- Carries and wets the mop cloth under a floor robot; clips on by hand.
- Datum: floor midway between the wheels, rear +y, mm.
- Cloth: 2.3 thick on 1 mm hook tape; x ±139.5, from y 45.5 back to radius 160.5.
- The robot's underside is at z 12. Two ledges, top z 17.6, have their outer edges at x ±127.9, y 76, beside slots 2.9 wide in x and 8.6 long in y.
- The plate must float 0.8 down and 1.7 up.
- Springs, 8 outside and 0.5 wire, press down from z 13.2 at (±70, 95) and are 8.3 long when fitted.
- Water comes in bursts at (−112, 81.5), through a 3 mm thick rubber cover that presses into the plate. It must spread evenly.
- A 6 × 3 magnet at (108.6, 71) reports the plate.
- The cloth is pressed on the floor with about 4 N; always wet. 150,000 a year.

Even wetting decides the inside. A closed channel runs across the plate at y 81.5, with five 1 mm holes 50 mm apart. Small holes on a filled channel drip alike, where an open gutter would feed the lowest one. A land under the channel stands down by the tape's 1 mm, so the cloth touches it and wicks the water away.

ABS hardly swells when wet. The floor is 2.8 mm thick, with a 2.5 mm edge wall and five ribs, and the top is at z 10.3, which leaves the 1.7 mm of lift.

Two hooks, 1.6 mm thick at the root, reach over the ledges by 0.8 mm. Over about 12 mm of length that bends them to about 1.3% strain. Windows under the barbs let the mould form them without slides.

Each spring sits in a 10 mm pocket on a 7.08 mm peg that grips its end coil, so it stays on the plate. The magnet has its own ring, and tabs at both sides give the fingers a hold.

The part in FreeCAD (millimetres):

```python
"""Mop plate. Floats on two hooks and two springs. The pump fills a closed channel in bursts, so that all drip holes run alike."""

import math
import FreeCAD as App
import Part
from FreeCAD import Vector

WALL = 2.5
DRAFT = 0.6
SHUT_OFF = 3
BODY_R = 160
NOZZLE_AT = (-112, 81.5)
PRESENCE_AT = (108.6, 62)
PRESENCE_REACH = 9
MAGNET_D = 6
MAGNET_H = 3
MOP_MAGNET_AT = (PRESENCE_AT[0], PRESENCE_AT[1] + PRESENCE_REACH)
MOP_HALF, MOP_Y, MOP_R, CLOTH_Z, CLOTH_T, TAPE_T, PLATE_TOP = 139.5, 45.5, 160.5, 0, 2.3, 1, 10.3
PLATE_Z = CLOTH_Z + CLOTH_T + TAPE_T
PLATE_FLOOR = PLATE_Z + 2.8
MOP_HOOK_X = 127.9
MOP_HOOK_Y = 76
MOP_HOOK_Z = 17.6
MOP_HOOK_W = 9.2
MOP_DROP = 0.8
MOP_SPRING_AT, MOP_SPRING_Z, MOP_SPRING_TOP = (70, 95), 4.9, 13.2
DRIPS, DRIP_D, CHANNEL_W, CHANNEL_Z, CHANNEL_COVER = range(-100, 101, 50), 1, 7, 4.4, 3


def tan(degrees):
    return math.tan(math.radians(degrees))


def both(*spots):
    return [(s * x, y) for s in (1, -1) for x, y in spots]


def outline(points):
    return Part.makePolygon(points + points[:1])


def rect(x0, x1, y0, y1, z, r=0):
    if not r:
        return outline([Vector(x0, y0, z), Vector(x1, y0, z), Vector(x1, y1, z), Vector(x0, y1, z)])
    corners = [(x1 - r, y0 + r, 270), (x1 - r, y1 - r, 0), (x0 + r, y1 - r, 90), (x0 + r, y0 + r, 180)]
    arcs = [Part.ArcOfCircle(Part.Circle(Vector(x, y, z), Vector(0, 0, 1), r), math.radians(a), math.radians(a + 90)) for x, y, a in corners]
    edges = []
    for arc, following in zip(arcs, arcs[1:] + arcs[:1]):
        edges += [arc.toShape(), Part.LineSegment(arc.EndPoint, following.StartPoint).toShape()]
    return Part.Wire(edges)


def block(x0, x1, y0, y1, z0, z1, r=0, draft=DRAFT):
    """A block that narrows toward z1 by its draft; up to 3 mm high it needs no draft."""
    h = abs(z1 - z0)
    foot = rect(x0, x1, y0, y1, z0, r)
    if not draft or h <= 3:
        return Part.Face(foot).extrude(Vector(0, 0, z1 - z0))
    d = h * tan(draft)
    return Part.makeLoft([foot, rect(x0 + d, x1 - d, y0 + d, y1 - d, z1, r - d if r else 0)], True, True)


def rods(spots, d, z0, z1):
    return [Part.makeCylinder(d / 2, z1 - z0, Vector(x, y, z0)) for x, y in spots]


def sided(solid):
    return [solid, solid.mirror(Vector(0, 0, 0), Vector(1, 0, 0))]


def snap_arm(edge, z, way, foot, t):
    """Profile of an arm t thick, beside a ledge at (edge, z) that it overlaps by 0.7 toward way."""
    return [(edge + way * v, h) for v, h in ((-0.5 - t, foot), (0, foot), (0, z - 1), (0.7, z - 1), (0.7, z + 1.15), (-0.4, z + 3), (-0.1 - t, z + 3))]


def snap_window(edge, z, way, ramp=45):
    """Profile of the opening under that arm's barb; it leaves a ramp, which lets go when pulled."""
    top = z - 0.1 + 0.9 * tan(ramp)
    return [(edge + way * v, h) for v, h in ((-0.15 - z * tan(DRAFT), 0), (1.4 + z * tan(SHUT_OFF), 0), (1.4, top), (0.75, top), (-0.15, z - 0.1))]


MOP_SPRING = dict(outer=8, wire=0.5, length=round(MOP_SPRING_TOP - MOP_SPRING_Z, 1))


def mop_plan(inset, z0, z1):
    """The mop's outline, inset, from z0 down to z1, where it is narrower by its draft."""
    h, r = z0 - z1, MOP_R - inset
    disc = Part.makeCone(r - h * tan(DRAFT), r, h, Vector(0, 0, z1))
    return disc.common(block(inset - MOP_HALF, MOP_HALF - inset, MOP_Y + inset, 200, z0, z1, max(4.5 - inset, 1)))


MOP_CATCH = (MOP_HOOK_X - 0.1, MOP_HOOK_Z + MOP_DROP + 0.06, -1)


def mop_hook_part(profile):
    """A profile in x and z, run across a hook on either side; the hook and its window taper alike."""
    w = MOP_HOOK_W
    face = Part.Face(outline([Vector(x, MOP_HOOK_Y - w, z) for x, z in profile]))
    return sided(face.extrude(Vector(0, 2 * w, 0)).common(block(0, BODY_R, MOP_HOOK_Y - w / 2, MOP_HOOK_Y + w / 2, 0, 30, draft=SHUT_OFF)))


def mop_windows():
    return mop_hook_part(snap_window(*MOP_CATCH, ramp=36))


def channel_plan(grow, z0, z1, draft=0):
    (x, y), w = NOZZLE_AT, CHANNEL_W / 2 + grow
    return block(x - 1 - w, DRIPS[-1] + w, y - w, y + w, z0, z1, 1.5 + grow, draft)


floor, nozzle_y = PLATE_FLOOR, NOZZLE_AT[1]
plate = mop_plan(1.5, PLATE_TOP, PLATE_Z)
plate = plate.cut(mop_plan(1.5 + WALL, PLATE_TOP, floor))
plate = plate.fuse(sided(block(MOP_HALF - 2.5, MOP_HALF + 1, 64, 74, PLATE_TOP, PLATE_TOP - 2)))  # finger tabs
plate = plate.fuse(channel_plan(1.5, floor, PLATE_TOP, DRAFT))
plate = plate.fuse(channel_plan(1.5, PLATE_Z, PLATE_Z - TAPE_T))  # land, from which the cloth wicks the water
plate = plate.cut(channel_plan(0, PLATE_TOP, PLATE_TOP - CHANNEL_COVER))
plate = plate.cut(channel_plan(-0.7, PLATE_TOP - CHANNEL_COVER, CHANNEL_Z))
for x in (-90, -45, 0, 45, 90):
    plate = plate.fuse(block(x - 0.8, x + 0.8, nozzle_y + 4.2, math.sqrt((MOP_R - 2.6) ** 2 - x ** 2), floor, PLATE_TOP - 2))
plate = plate.cut(rods([(x, nozzle_y) for x in DRIPS], DRIP_D, PLATE_Z - TAPE_T, floor))
plate = plate.cut(rods(both(MOP_SPRING_AT), MOP_SPRING["outer"] + 2, MOP_SPRING_Z, floor))
plate = plate.fuse(rods(both(MOP_SPRING_AT), MOP_SPRING["outer"] - 2 * MOP_SPRING["wire"] + 0.08, MOP_SPRING_Z, MOP_SPRING_Z + 1.5))  # grips the spring's closed end
plate = plate.fuse(rods([MOP_MAGNET_AT], MAGNET_D + 2.6, floor, floor + MAGNET_H))
plate = plate.cut(rods([MOP_MAGNET_AT], MAGNET_D + 0.1, floor, floor + MAGNET_H))
plate = plate.fuse(mop_hook_part(snap_arm(*MOP_CATCH, floor - 1, 1.4)))
plate = plate.cut(mop_windows())

result = plate.removeSplitter()
Part.show(result)
```
